- This is the housing between a robot's turning base and its shoulder joint. It encloses the shoulder's belt drive.
- Datum: the horizontal shoulder axis, at mid-thickness.
- Below: a hub with a vertical axis 80 mm behind the datum and its face 100 mm below. Flange 64 mm; pilot 39.96 × 1.5 mm; six M4 bolts on a 32 mm circle that reach 10 mm in; a 4 mm dowel on the same circle, midway between two bolts and 10° from straight behind the hub's axis, toward the left plate as seen from behind; cables through a 24 mm hole.
- Sides: two 4 mm cover plates, outer faces 66 mm apart, which carry the drive's bearings and must line up. Their fixing points follow this part.
- Inside: a belt of 39.1 mm outer radius about the shoulder axis, and a wheel of 35.5 mm radius about a shaft 49.7 mm behind and 49.7 mm below it.
- Load at the hub: 25 N m of tilt at rest, 40 N m when accelerating.
- Splashes and dust outside; visible.
- 300 a year.

The two shafts lie on a 45° line that also leads to the hub, so the frame is a leaning box, 88 mm across. At 300 a year I mill it from a 6061 block: a casting would still need its rebates, hub face and dowel holes cut.

Walls are 3 mm, which leaves 1.9 mm beside the belt. The foot is 10.5 mm thick, so the hub's bolts end inside it; behind the 1.7 mm pilot recess they hold in 8.3 mm of thread. At 40 N m the worst bolt sees about 2 × 40 / (6 × 0.016) = 830 N.

Both plates lie in rebates 4 mm deep, inside a 1.2 mm rim, on seven M3 screws a side. Two 3 mm dowels a side set the bearings in line. Each screw and dowel has a lobe on the wall, and the window's corners leave room for an 8 mm cutter. The outside is painted, the seats masked.

CAD program (CadQuery, mm):

```python
"""Shoulder frame.

The origin is on the shoulder axis at the outer face of the left plate (seen from behind), 33 mm from the brief's datum.
z points across to the other plate, x forward and up at 45 degrees, and y back and up.
"""

import math
import cadquery as cq

SHOULDER_AHEAD, SHOULDER_HIGH, SHOULDER_LEAN = 80, 230, 45
SCREW, SCREW_CORE, SCREW_PITCH = 3, 2.5, 0.5
RUN_OUT = 2  # pitches of drilled hole below a blind thread
LEAD_IN = 0.4
REAM_STOCK, REAM_ROOM = 0.2, 0.6  # under a blind reamed hole, the flat drill's hole is this much smaller and deeper
BOND_GAP = 0.02  # for the retaining compound round dowels, countershafts and journals
PLATE = 4
RIM = 1.2
EDGE_BREAK = 0.4
SCREW_INSET, PLATE_THREAD = 5.5, 7
LOBE = 3.2
DOWEL_LOBE = 2.8
LOBE_LONG = 12  # from the screw or dowel out through the wall
CUTTER_ROOM = 4.2
DOWEL = 3
DOWEL_LONG = 8
DOWEL_PROUD = 2.2
PILOT_DEEP = 1.7
HUB_BORE, HUB_WAY, HUB_WALL = 40, 24, 10.5
HUB_BOLT, HUB_BOLT_PITCH, HUB_BOLTS, HUB_CIRCLE, HUB_DOWEL = 4, 0.7, 6, 32, 4
HUB_TURN = 10  # the hub is square to the link in the middle of the joint's range, at 10 degrees for the base


def leaning(ahead, high):
    """A place on the shoulder, given ahead of the base axis and above the bench, along and across its lean."""
    x, y, lean = ahead - SHOULDER_AHEAD, high - SHOULDER_HIGH, math.radians(SHOULDER_LEAN)
    return x * math.cos(lean) + y * math.sin(lean), y * math.cos(lean) - x * math.sin(lean)


def both_sides(*places):
    return [(x, side * y) for x, y in places for side in (1, -1)]


SHOULDER_HALF, SHOULDER_END, SHOULDER_BACK, SHOULDER_FOOT, SHOULDER_THICK = 44, 46, -45, 130, 66
SHOULDER_WALL, END_CORNER = 3, 28
LEAN_RISE = SHOULDER_HALF * math.sqrt(2)
LEAN_LINE = SHOULDER_HIGH - SHOULDER_AHEAD
SHOULDER_CORNERS = [
    (SHOULDER_END, SHOULDER_HALF, END_CORNER),
    (*leaning(SHOULDER_BACK, SHOULDER_BACK + LEAN_LINE + LEAN_RISE), 8),
    (*leaning(SHOULDER_BACK, SHOULDER_FOOT), 4),
    (*leaning(SHOULDER_FOOT - LEAN_LINE + LEAN_RISE, SHOULDER_FOOT), 8),
    (SHOULDER_END, -SHOULDER_HALF, END_CORNER),
]
SIDE_SCREWS = both_sides((33.9, 31.9), (-42, 32)) + [(-112, 33)]
FOOT_SCREWS = [leaning(-33, SHOULDER_FOOT + SCREW_INSET), leaning(33, SHOULDER_FOOT + SCREW_INSET)]
SIDE_DOWEL, FOOT_DOWEL = (26.1, 38.2), leaning(-25, SHOULDER_FOOT + SCREW_INSET)


def on_circle(diameter, count, start=0):
    return [(diameter / 2 * math.cos(a), diameter / 2 * math.sin(a)) for a in (math.radians(start + 360 * k / count) for k in range(count))]


def rounded(corners):
    points = [corner[:2] for corner in corners]
    sketch = cq.Sketch().polygon(points + points[:1])
    for x, y, radius in corners:
        sketch = sketch.vertices(cq.selectors.NearestToPointSelector((x, y, 0))).fillet(radius).reset()
    return sketch.faces().val().outerWire()


def lobe(x, y):
    """The middle of a lobe that runs from a screw or dowel straight to the nearest wall."""
    across = y - math.copysign(SHOULDER_HALF - END_CORNER, y)
    along = max(x - (SHOULDER_END - END_CORNER), 0)
    way = math.degrees(math.atan2(across, along))
    return cq.Location((x, y, 0), (0, 0, 1), way) * cq.Location((LOBE_LONG / 2, 0, 0))


def window(edge):
    """The room inside a frame: even walls, a thick wall on the hub, and a lobe for each screw and dowel.

    The lobes at the foot lie within the thick wall.
    """
    room = (
        cq.Sketch()
        .face(edge.offset2D(-SHOULDER_WALL)[0])
        .push([leaning(0, SHOULDER_FOOT)])
        .rect(2 * HUB_WALL, 400, angle=SHOULDER_LEAN, mode="s")
        .push([lobe(x, y) for x, y in SIDE_SCREWS])
        .slot(LOBE_LONG, 2 * LOBE, mode="s")
        .push([lobe(*SIDE_DOWEL)])
        .slot(LOBE_LONG, 2 * DOWEL_LOBE, mode="s")
        .reset()
        .clean()
    )
    largest = max(room.faces().vals(), key=lambda face: face.Area())
    return largest.outerWire().offset2D(-CUTTER_ROOM)[0].offset2D(CUTTER_ROOM)[0]


def prism(wire, high):
    return cq.Workplane("XY").add(wire).toPending().extrude(high)


def drilled(plane, places, diameter, deep):
    return cq.Workplane(plane).pushPoints(places).circle(diameter / 2).extrude(deep)


edge = rounded(SHOULDER_CORNERS)
room, rebate = window(edge), edge.offset2D(-RIM)[0]

frame = (
    prism(edge, SHOULDER_THICK)
    .faces("<Z or >Z")
    .edges()
    .chamfer(EDGE_BREAK)
    .cut(prism(room, SHOULDER_THICK))
    .cut(prism(rebate, PLATE))
    .cut(prism(rebate, PLATE).translate((0, 0, SHOULDER_THICK - PLATE)))
)

# Threads and dowel holes under both plates
screws, dowels = SIDE_SCREWS + FOOT_SCREWS, [FOOT_DOWEL, SIDE_DOWEL]
dowel_hole, dowel_deep = DOWEL + BOND_GAP, DOWEL_LONG - DOWEL_PROUD
for z, way in ((PLATE, 1), (SHOULDER_THICK - PLATE, -1)):
    face = cq.Plane(origin=(0, 0, z), xDir=(1, 0, 0), normal=(0, 0, 1))
    frame = (
        frame.cut(drilled(face, screws, SCREW, way * PLATE_THREAD))
        .cut(drilled(face, screws, SCREW_CORE, way * (PLATE_THREAD + RUN_OUT * SCREW_PITCH)))
        .cut(drilled(face, dowels, dowel_hole, way * dowel_deep))
        .cut(drilled(face, dowels, round(dowel_hole - REAM_STOCK, 1), way * (dowel_deep + REAM_ROOM)))
    )

# Pilot, cable way, bolt threads and dowel hole for the base's hub
hub = cq.Plane(origin=(*leaning(0, SHOULDER_FOOT), SHOULDER_THICK / 2), xDir=(1, -1, 0), normal=(-1, -1, 0))
lead_in = cq.Solid.makeCone(HUB_BORE / 2 + LEAD_IN, HUB_BORE / 2, LEAD_IN, hub.origin, hub.zDir * -1)
bolts = on_circle(HUB_CIRCLE, HUB_BOLTS, HUB_TURN + 180 / HUB_BOLTS)
frame = (
    frame.cut(drilled(hub, [(0, 0)], HUB_BORE, -PILOT_DEEP))
    .cut(cq.Workplane(obj=lead_in))
    .cut(drilled(hub, [(0, 0)], HUB_WAY, -(HUB_WALL + 0.1)))
    .cut(drilled(hub, bolts, HUB_BOLT, -(HUB_WALL + RUN_OUT * HUB_BOLT_PITCH)))
    .cut(drilled(hub, on_circle(HUB_CIRCLE, 1, HUB_TURN + 180), HUB_DOWEL, -(HUB_WALL + 0.1)))
)

result = frame
```
